The welder's two return leads, each with an M12 lug, are connected to our turntable here. Your part joins them to the copper rope that brings 800 A at 60% duty out of the machine. It is live, so it stands on two insulators above the steel base.

Take the top of the first insulator as the origin, z up.

- Insulators: M10 threads at (0, 0) and (0, -44), 30 mm high.
- Rope: it comes down from above to a lug with a 42 mm palm. The lug bears on the plane y = +32 from the -y side, with an M12 bolt at x = 100, z = 38.
- Steel to keep away from: a wall at y = -78, and another at y = +62 from x = 50 onward.
- The welder works from the +x side and must be able to put on either lead without disturbing the rope.

Spatter and grinding dust are about. Make 60 a year.

Rope and leads meet at right angles, so the terminal is an angle: 6 mm copper, cut flat and bent once with a 9 mm inside radius.

The foot is 102 x 102 mm. It has two 11 mm holes for the insulators and, 58 mm toward the welder, two 13.5 mm holes 44 apart. Each lead thus has a bolt of its own, and one can come off while the other stays tight.

The upright arm takes the rope on a tab that reaches out sideways past the foot. This puts the rope 42 mm aside from the leads' bolts. Straight above them, its lug would stand in the way of the nearer nut.

All the current crosses the root of the tab, 42 x 6 = 252 mm², which gives 800 / 252 = 3.2 A/mm². The tab begins 17 mm above the underside, where the bend has already ended at 15, so it stays flat.

The foot's edge keeps 14 mm from the steel wall.

The part in CadQuery (millimetres):

```python
"""Return terminal. A copper angle on two insulators: its arm takes the rope, and its foot the welder's two leads, each on a bolt of its own. The top of the first insulator lies at (150, -212, 0) here"""

import cadquery as cq

PLATE_T = 20
BUS_T = 6
BUS_BEND = 1.5 * BUS_T
ROPE_Y = -180
LUG_W = 42
TERMINAL_X, TERMINAL_Z, TERMINAL_XS, TERMINAL_EDGE = 250, 88, (128, 230), -276
TERMINAL_YS = (-212, -256)
WELDER_X = 208
INSULATOR_X = 150
INSULATOR_L = 30
TERMINAL_LEVEL = PLATE_T + INSULATOR_L
CLEAR = {3: 3.4, 4: 4.5, 5: 5.5, 6: 6.6, 8: 9, 10: 11, 12: 13.5, 16: 17.5}

INSULATOR_HOLES, WELDER_HOLES = ([(x, y) for y in TERMINAL_YS] for x in (INSULATOR_X, WELDER_X))

bolt, back = TERMINAL_Z - TERMINAL_LEVEL, ROPE_Y + BUS_T
top = bolt + LUG_W / 2
outer_bend = BUS_BEND + BUS_T

# The bent sheet, foot and upright
terminal = (
    cq.Workplane("YZ", origin=(TERMINAL_XS[0], 0, 0))
    .moveTo(TERMINAL_EDGE, 0)
    .lineTo(back - outer_bend, 0)
    .tangentArcPoint((outer_bend, outer_bend))
    .lineTo(back, top)
    .lineTo(ROPE_Y, top)
    .lineTo(ROPE_Y, BUS_T + BUS_BEND)
    .tangentArcPoint((-BUS_BEND, -BUS_BEND))
    .lineTo(TERMINAL_EDGE, BUS_T)
    .close()
    .extrude(TERMINAL_XS[1] - TERMINAL_XS[0])
)

# The arm for the rope's lug
arm = cq.Workplane("XY", origin=(TERMINAL_XS[1], ROPE_Y, bolt - LUG_W / 2)).box(
    TERMINAL_X + LUG_W / 2 - TERMINAL_XS[1], BUS_T, LUG_W, centered=False
)
terminal = terminal.union(arm)

# Bolt holes
rope_hole = cq.Workplane("XZ", origin=(TERMINAL_X, back, bolt)).circle(CLEAR[12] / 2).extrude(BUS_T)
welder_holes = cq.Workplane("XY").pushPoints(WELDER_HOLES).circle(CLEAR[12] / 2).extrude(BUS_T)
insulator_holes = cq.Workplane("XY").pushPoints(INSULATOR_HOLES).circle(CLEAR[10] / 2).extrude(BUS_T)

result = terminal.cut(rope_hole).cut(welder_holes).cut(insulator_holes)
```
